This shaft carries a servo motor's rotor and drives a belt pulley in front and an encoder behind. Datum: mounting face, z rearward.

- Pulley: 22 h6 to z −55; key 8 × 7 × 40 centred at z −32; M5 thread, 12 deep, in the end.
- Front bearing: bore 25, z 0 to 17, held in front by a 25 × 1.2 ring to DIN 471.
- Rotor parts: bore 30, z 28 to 116, pressed on from the rear; tangs 4.95 wide reach 1.5 inward between z 32 and 112, on the key's side.
- Rear bearing: bore 20, z 121 to 135.
- Encoder coupling, 18 across, from z 136.15: one slot for a 5 mm tongue on the key's side, one for a 3 mm tongue opposite; tongues end at z 138.8.
- 490 N across at the key's middle, 196 N along, 28.7 N m, 5000 rpm.
- 10,000 a year.

C45 is ample: the 18 mm circle left beside the key seat sees 16 × 28,700 / (π × 18³) = 25 MPa in torsion. The shaft is turned, milled, then ground between the centres in its two ends, so all seats run true to each other.

Diameters step down from a 34 mm collar. Its front face stops the front bearing and its rear face the rotor. Behind the rotor everything is 26 or less, so the rotor parts slide on freely until they reach their seat. That seat is 30.04, a press of 0.04, with a 5 mm keyway open to the rear for the tangs.

Both bearing journals are held to k5, because the inner rings turn under a load that stands still and would creep on a loose seat.

At the rear a single tongue, 3 high, is milled across the end, 5 wide on the key's side and 3 opposite, so the coupling fits one way only.

The model, in CadQuery:

```python
"""Shaft."""

from math import radians, tan
import cadquery as cq

LEAD_IN = 0.5
PITCH = {2.5: 0.45, 3: 0.5, 4: 0.7, 5: 0.8}
PILOT_HEIGHT = 4
SHAFT, SHAFT_OUT = 22, 55
SHAFT_FIT = SHAFT - 0.006
KEY_WIDTH, KEY_HEIGHT, KEY_LENGTH, KEY_SEAT, KEY_FROM_TIP = 8, 7, 40, 4, 3
KEY_SEAT_WIDTH = KEY_WIDTH - 0.03  # P9
TIP_THREAD, TIP_THREAD_DEPTH = 5, 12
FRONT_CENTRE, REAR_CENTRE = 6, 2.8  # centre holes for grinding
FRONT_BEARING, REAR_BEARING = (25, 62, 17), (20, 47, 14)
SHAFT_RING_GROOVE = 23.9
SHAFT_RING = 1.2
REAR_BEARING_STATION = 121
STACK = 80
STACK_STATION = 32
STACK_END = STACK_STATION + STACK
ROTOR_BORE = 30
ROTOR_PRESS = 0.04
TANG = 5
KEYWAY_DEPTH = 1.8
BALANCE_PLATE = 4
COLLAR = 34
REAR_COLLAR = 26
COUPLING = 18
TONGUE_HEIGHT = 3
SHAFT_END = 135.8
WIDE_TONGUE, NARROW_TONGUE = 5, 3  # each half of the coupling has one of each, so the encoder goes on one way only
NARROW_FROM, TONGUE_RUN_OUT = 3, 5


def slope(height, angle):
    return height * tan(radians(angle))


TIP_TAP = (TIP_THREAD, TIP_THREAD_DEPTH, TIP_THREAD_DEPTH + 3)


def section(*corners):
    """Half a section (radius, z), to be revolved about z."""
    return cq.Workplane("XZ").polyline(corners).close()


def tapped(size, thread, drilled):
    """A blind tapped hole that runs down from z = 0."""
    core = (size - PITCH[size]) / 2
    return section(
        (0, 0), (size / 2, 0), (size / 2, -thread), (core, -thread), (core, -drilled), (0, -drilled - slope(core, 20))
    ).revolve(360, (0, 0, 0), (0, 1, 0))


ROTOR_SEAT = ROTOR_BORE + ROTOR_PRESS
FRONT_JOURNAL, REAR_JOURNAL = FRONT_BEARING[0] + 0.005, REAR_BEARING[0] + 0.005  # k5
SEAT_START, SEAT_END = STACK_STATION - BALANCE_PLATE, STACK_END + BALANCE_PLATE
JOURNAL_START = -PILOT_HEIGHT - 0.5
KEY_STATION = -SHAFT_OUT + KEY_FROM_TIP + KEY_LENGTH / 2


def shaft_profile():
    """From the tip to the rear end."""
    out, front, seat, rear = (d / 2 for d in (SHAFT_FIT, FRONT_JOURNAL, ROTOR_SEAT, REAR_JOURNAL))
    end, rear_end = SHAFT_END + TONGUE_HEIGHT, REAR_BEARING_STATION + REAR_BEARING[2]
    return [
        (out - 2 * LEAD_IN, -SHAFT_OUT), (out, -SHAFT_OUT + 2 * LEAD_IN), (out, JOURNAL_START),
        (front - LEAD_IN, JOURNAL_START), (front, JOURNAL_START + LEAD_IN), (front, FRONT_BEARING[2]),
        (COLLAR / 2 - LEAD_IN, FRONT_BEARING[2]), (COLLAR / 2, FRONT_BEARING[2] + LEAD_IN), (COLLAR / 2, SEAT_START),
        (seat, SEAT_START), (seat, SEAT_END + 1 - LEAD_IN), (seat - LEAD_IN, SEAT_END + 1),
        (REAR_COLLAR / 2, SEAT_END + 1), (REAR_COLLAR / 2, REAR_BEARING_STATION),
        (rear, REAR_BEARING_STATION), (rear, rear_end), (rear - LEAD_IN, rear_end + LEAD_IN), (COUPLING / 2, rear_end + LEAD_IN),
        (COUPLING / 2, end - LEAD_IN), (COUPLING / 2 - LEAD_IN, end),
    ]


end = SHAFT_END + TONGUE_HEIGHT
shaft = section((0, -SHAFT_OUT), *shaft_profile(), (0, end)).revolve(360, (0, 0, 0), (0, 1, 0))

# Groove to DIN 471
shaft = shaft.cut(
    section(
        (SHAFT_RING_GROOVE / 2, 0), (COLLAR, 0), (COLLAR, -SHAFT_RING - 0.1), (SHAFT_RING_GROOVE / 2, -SHAFT_RING - 0.1)
    ).revolve(360, (0, 0, 0), (0, 1, 0))
)

shaft = shaft.cut(
    cq.Workplane("YZ", origin=(SHAFT / 2 - KEY_SEAT, 0, KEY_STATION))
    .slot2D(KEY_LENGTH, KEY_SEAT_WIDTH, 90)
    .extrude(KEY_HEIGHT)
)

# Keyway for the tangs of the rotor laminations, open to the rear
shaft = shaft.cut(
    cq.Workplane("YZ", origin=(ROTOR_BORE / 2 - KEYWAY_DEPTH, 0, (STACK_STATION + SEAT_END) / 2 + 2))
    .slot2D(SEAT_END - STACK_STATION + 4 + TANG, TANG, 90)
    .extrude(KEYWAY_DEPTH + 0.1)
)

# Tongue that drives the encoder, wide on the side of the key and narrow opposite
tongue_plane = cq.Workplane("XY", origin=(0, 0, SHAFT_END))
shaft = shaft.cut(
    tongue_plane.rarray(COUPLING, COUPLING + WIDE_TONGUE, 1, 2).rect(COUPLING, COUPLING).extrude(TONGUE_HEIGHT)
).cut(
    tongue_plane
    .pushPoints([(-NARROW_FROM - COUPLING / 2, side * (NARROW_TONGUE / 2 + TONGUE_RUN_OUT)) for side in (-1, 1)])
    .slot2D(COUPLING + 2 * TONGUE_RUN_OUT, 2 * TONGUE_RUN_OUT)
    .extrude(TONGUE_HEIGHT)
)

shaft = shaft.cut(tapped(*TIP_TAP).rotate((0, 0, 0), (1, 0, 0), 180).translate((0, 0, -SHAFT_OUT)))
for z, mouth, inward in ((-SHAFT_OUT, FRONT_CENTRE, 1), (end, REAR_CENTRE, -1)):
    shaft = shaft.cut(
        section((0, z), (mouth / 2, z), (0, z + inward * slope(mouth / 2, 60))).revolve(360, (0, 0, 0), (0, 1, 0))
    )

result = shaft
```
